A pool hose must turn freely on the end of its cleaner, and this is the turning piece. Datum: z = 0 on the upper face of an acetal thrust washer, 1.5 mm thick; z points to the hose.

- Below the washer is a bush 17 mm long, of 37.9 mm bore at its top and narrowing downward 0.55° a side.
- A nut's lip of 41.3 mm bore, from z = 3.1 to 6.6, keeps the piece in. Under the lip is a well 46 mm across.
- The nut's sleeve, 43.2 mm inside, ends at z = 18.6.
- Hose cuff: a soft socket 38.1 mm at mid-depth, 35 mm deep, narrowing inward 0.55° a side. It is twisted on by hand while this piece is held.
- 100 N pull along the hose. Suction of up to 30 kPa must not leak in at the washer.
- It passes 115 L/min with 8 mm debris.
- Sun, chlorine; 20,000 a year.

One straight ASA moulding serves as shaft, seal and hose end. It is drawn along its axis, so no parting line crosses a bearing or the cuff's taper.

A shoulder 45.6 mm across and 2.5 mm thick sits on the washer. Suction pulls it down and seals it, and the nut's lip holds it with 0.6 mm of end play. A 37.6 mm pilot below and a 41 mm journal above each run with 0.15 mm of play a side. They take a side pull only once the piece has leaned about 0.7°: 0.3 mm over the 25 mm from the pilot's foot to the top of the lip. That lifts one edge of the shoulder more than 0.5 mm off the washer, so until then suction alone keeps the seal shut, and a side pull that overcomes it lets water in.

Sixteen flutes give the fingers a hold, with 9 mm of them clear above the nut's sleeve. The cuff stops on their upper end.

The hose taper matches the cuff's angle but is 0.3 mm larger, held to 0.1 mm either way, so that even the smallest one grips. The bore is 32.6 mm at its narrowest. At the flutes' roots 100 N gives only about 0.3 MPa. A 0.6 mm flat on the shoulder hides the gate's stub.

CAD program (CadQuery, mm):

```python
"""Swivel spigot. From below: pilot, thrust shoulder, the journal that runs in the nut, a fluted grip, and the taper for the hose cuff, which stops on the grip."""

import math
import cadquery as cq

DRAFT = 0.7
LEAD_IN = 0.5
NUT_AT = 503
NUT_H = 15
NUT_LIP = 2.5
NECK_END = NUT_AT + NUT_H - NUT_LIP
SHOULDER_D = 45.6
SHOULDER_T = 2.5
WASHER_T = 1.5
END_PLAY = 0.6
PILOT_D = 37.6
PILOT_L = 17
JOURNAL_D = 41
SPIGOT_BORE = 32.6
SPIGOT_DRAFT = 0.55
SPIGOT_AT = NECK_END - END_PLAY - SHOULDER_T
GATE_FLAT = 0.6  # on the shoulder's rim, so that the gate's stub clears the wall of the well
GRIP_AT, GRIP_FLUTES, GRIP_FLUTE_R = 521, 16, 2.6  # the fingers hold the spigot here while the hose is twisted
HOSE_AT = 540
CUFF_D = 38.1
CUFF_GRIP = 35
SPIGOT_PRESS = 0.3


def rise(run, angle=DRAFT):
    return run * math.tan(math.radians(angle))


def cuff_r(along):
    """The cuff's bore, so far from its mouth."""
    return CUFF_D / 2 + rise(CUFF_GRIP / 2 - along, SPIGOT_DRAFT)


grip, cuff, pilot_l, bore = GRIP_AT - SPIGOT_AT, HOSE_AT - SPIGOT_AT, WASHER_T + PILOT_L, SPIGOT_BORE / 2
top, root, tip = cuff + CUFF_GRIP, cuff_r(0) + SPIGOT_PRESS / 2, cuff_r(CUFF_GRIP) + SPIGOT_PRESS / 2
pilot = PILOT_D / 2 - rise(pilot_l, SPIGOT_DRAFT)

body = (
    cq.Workplane("XZ")
    .polyline([
        (bore + rise(pilot_l + cuff, SPIGOT_DRAFT), -pilot_l),
        (pilot - LEAD_IN, -pilot_l),
        (pilot, LEAD_IN - pilot_l),
        (PILOT_D / 2, 0),
        (SHOULDER_D / 2, 0),
        (SHOULDER_D / 2, SHOULDER_T),
        (JOURNAL_D / 2, SHOULDER_T),
        (JOURNAL_D / 2 - rise(cuff - SHOULDER_T, SPIGOT_DRAFT), cuff),
        (root, cuff),
        (tip, top - 2 * LEAD_IN),
        (tip - LEAD_IN, top),
        (bore + rise(CUFF_GRIP, SPIGOT_DRAFT), top),
        (bore, cuff),
    ])
    .close()
    .revolve(360, (0, 0, 0), (0, 1, 0))
)

flute = cq.Solid.makeCone(GRIP_FLUTE_R - rise(cuff - grip), GRIP_FLUTE_R, cuff - grip)
flutes = (
    cq.Workplane("XY", origin=(0, 0, grip))
    .polarArray(root + 0.1 + GRIP_FLUTE_R, 0, 360, GRIP_FLUTES)
    .eachpoint(lambda loc: flute.moved(loc), useLocalCoordinates=True)
)

gate = cq.Workplane("XY", origin=(0, SHOULDER_D / 2, 0)).box(SHOULDER_D, 2 * GATE_FLAT, 4 * SHOULDER_T)

result = body.cut(flutes).cut(gate)
```
